The mattress of this guest bed is split across the middle so that it can fold, but the sleeper should not feel the split. You are designing the surface that he or she lies on.

From the split, each half's top seam runs 944 mm towards its end and 446 mm to each side, with 55 mm corners at the ends. A woven tape binds the seam and laps 10 mm onto the surface. Foam is glued underneath. When the bed folds, both halves turn up through 90 degrees until their sleeping faces meet, and the fold comes to rest on a board. Apart from the tape, nothing else joins the halves. Standard sheets go over it. Please plan for 3,000 a year.

Since nothing but the narrow tape joins the halves otherwise, the panel has to be their hinge as well as the sleeping surface. It is therefore one piece across the split, 1,888 x 892 mm with 55 mm corners at the seam line. There is no seam under the sleeper.

It is quilted ticking, 4 mm thick: soft enough to fold face to face, and padded over the line where the foam blocks meet. Stitch lines at 45 degrees both ways, 76 mm apart along the bed, hold the layers together in diamonds, so that the padding does not creep with repeated folding.

The stitch pattern stops 10 mm inside the seam line, and the tape lies flat on that plain margin. The panel is cut from the roll and needs no tooling. If it ended on the seam line, there would be no cloth to sew. It is therefore cut 10 mm larger all round, 1,908 x 912 mm with 65 mm corners, and this allowance is turned down inside the tape. The model shows the panel flat, as cut.

The model, in FreeCAD:

```python
"""Top panel. It spans both halves, and is the mattress's hinge."""

import FreeCAD as App
import Part
from FreeCAD import Vector

LENGTH = 1956
QUILT = 4
STITCH_ROWS, STITCH_PITCH, STITCH_W, STITCH_DEEP = 36, 76, 2, 0.3  # diamond quilting
TAPE_LAP = 10
SEAM = 10  # allowance beyond the seam line, turned down inside the tape
TOP_PANEL = (944, 446, 55)  # at the seam line: half length, half width, corner radius


def panel(x1, half, r1, thickness, grow=0):
    x, y = x1 + grow, half + grow
    box = Part.makeBox(2 * x, 2 * y, thickness, Vector(-x, -y, 0))
    upright = [e for e in box.Edges if e.BoundBox.ZLength > thickness / 2]
    return box.makeFillet(r1 + grow, upright)


quilt = panel(*TOP_PANEL, QUILT, SEAM)  # flat, as cut
stitched = panel(*TOP_PANEL, QUILT, -TAPE_LAP)

for angle in (45, -45):
    row = Part.makeBox(
        LENGTH, STITCH_W, STITCH_DEEP, Vector(-LENGTH / 2, -STITCH_W / 2, QUILT - STITCH_DEEP)
    )
    row.rotate(Vector(0, 0, 0), Vector(0, 0, 1), angle)
    rows = [
        row.translated(Vector((i - (STITCH_ROWS - 1) / 2) * STITCH_PITCH, 0, 0))
        for i in range(STITCH_ROWS)
    ]
    stitches = Part.makeCompound(rows).common(stitched)
    quilt = quilt.cut(stitches)

result = quilt.removeSplitter()
Part.show(result)
```
